- Takes the M23 x 1 nut of a cable plug on a motor's connector, and carries the cable's screen current to the connector's shell.
- Datum: the barrel's mouth.
- Shell: die-cast zinc, which creeps; its face is at 16, with a bore of 22 JS7, 7 deep. A 2 mm cross pin comes from below at 18.4.
- Plug: thread needed from 4.4 to 10.9. An O-ring 21.2 x 1.8 lies before the shell's face and seals the nut.
- Inside: a plastic insert up to 19.5 across, with a key at the bottom, 2 wide, ending 1.5 ahead of the barrel's rear end. A screen sleeve of nickel silver, 19.7 across and 0.4 thick, lies between the insert and the top of the bore.
- The connector is turned by hand against up to 6 Nm, from a point 40 mm off its swivel: 150 N sideways at the mouth.
- Frequent plugging; coolant splash; 20,000 a year.

A thread that is plugged often wears in zinc, so it gets a piece of its own: C360 brass, turned from tube and nickel-plated.

The bore is 19.7, which leaves 0.75 mm of wall beside the thread and 1.05 under it. That is ample: 150 N at the mouth bends the section at the shell's face with 150 × 16 / 238, or 10 MPa.

The shank is 7 long, knurled, and 0.04 over the shell's bore. The press fit carries the current, and a 2.1 mm hole for the cross pin keeps the barrel in place once the zinc has relaxed. A 23 mm bead ends 1.55 before the shell, so the 1.8 mm O-ring is squeezed between them and can't roll off. A slot 2.2 wide and 1.7 deep at the rear takes the insert's key. Two side flats interrupt the thread.

CAD program (CadQuery, mm):

```python
"""Threaded barrel. Z runs from its mouth into the shell, and X points up."""

import math
import cadquery as cq

LEAD_IN = 0.3
PRESS_FIT = 0.04
BARREL_OUT, BARREL_D, BARREL_BORE = 16, 21.2, 19.7
THREAD_D, THREAD_PITCH, THREAD_FROM, THREAD_TO, THREAD_DEPTH, THREAD_ROOT = 23, 1, 4.4, 10.9, 0.6, 0.2  # M23 x 1
BEAD_D, BEAD_FROM, BEAD_TO, BARREL_RING = 23, 13.1, 14.45, (21.2, 1.8)  # the ring is squeezed between bead and shell
SHANK_D, SHANK_L, KEY_W, KEY_L, KEY_PLAY = 22, 7, 2, 1.5, 0.2  # the shank is knurled
CROSS_PIN = (2, 4)
CROSS_PIN_AT = 2.4
CROSS_PIN_PLAY = 0.1
BARREL_L = BARREL_OUT + SHANK_L


def slope(angle):
    return math.tan(math.radians(angle))


def half_section(steps):
    """Half the section of a round shape, from (place along the axis, diameter)."""
    return cq.Workplane("XZ").polyline([(d / 2, at) for at, d in steps]).close()


def barrel_steps():
    """The barrel's outside from its mouth, as (place, diameter)."""
    shank, flank = SHANK_D + PRESS_FIT, (THREAD_D - BARREL_D) / 2
    return [
        (0, BARREL_D - 0.5), (0.25, BARREL_D), (THREAD_FROM, BARREL_D), (THREAD_FROM + flank * 0.6, THREAD_D),
        (THREAD_TO - flank * 0.6, THREAD_D), (THREAD_TO, BARREL_D), (BEAD_FROM - 0.4, BARREL_D), (BEAD_FROM, BEAD_D), (BEAD_TO, BEAD_D),
        (BEAD_TO, BARREL_RING[0]), (BARREL_OUT, BARREL_RING[0]), (BARREL_OUT, shank), (BARREL_L - LEAD_IN, shank), (BARREL_L, shank - 2 * LEAD_IN),
    ]


root, crest = THREAD_D / 2 - THREAD_DEPTH, THREAD_D / 2 + 0.05
mouth = THREAD_ROOT / 2 + (crest - root) * slope(30)
turn = (
    cq.Workplane("XZ")
    .polyline([(root, -THREAD_ROOT / 2), (crest, -mouth), (crest, mouth), (root, THREAD_ROOT / 2)])
    .close()
    .sweep(cq.Workplane(obj=cq.Wire.makeHelix(THREAD_PITCH, THREAD_PITCH, root)), isFrenet=True)
)

barrel = half_section([(0, BARREL_BORE), *barrel_steps(), (BARREL_L, BARREL_BORE)]).revolve(360, (0, 0, 0), (0, 1, 0))
for lead in range(math.floor(THREAD_FROM) - 1, math.ceil(THREAD_TO)):
    barrel = barrel.cut(turn.translate((0, 0, lead * THREAD_PITCH)))

# a flat on each side of the thread
flats = (
    cq.Workplane("XY", origin=(0, 0, -0.4))
    .pushPoints([(0, side * (BARREL_D / 2 + 1.05)) for side in (-1, 1)])
    .box(THREAD_D, 2, BEAD_FROM, centered=(True, True, False))
)
# keyway for the insert
keyway = cq.Workplane("XY", origin=(-SHANK_D / 2, 0, BARREL_L)).box(SHANK_D / 2, KEY_W + KEY_PLAY, 2 * (KEY_L + KEY_PLAY))
cross_pin = (
    cq.Workplane("YZ", origin=(-SHANK_D / 2, 0, BARREL_OUT + CROSS_PIN_AT))
    .circle((CROSS_PIN[0] + CROSS_PIN_PLAY) / 2)
    .extrude(CROSS_PIN[1] / 2, both=True)
)

result = barrel.cut(flats).cut(keyway).cut(cross_pin)
```
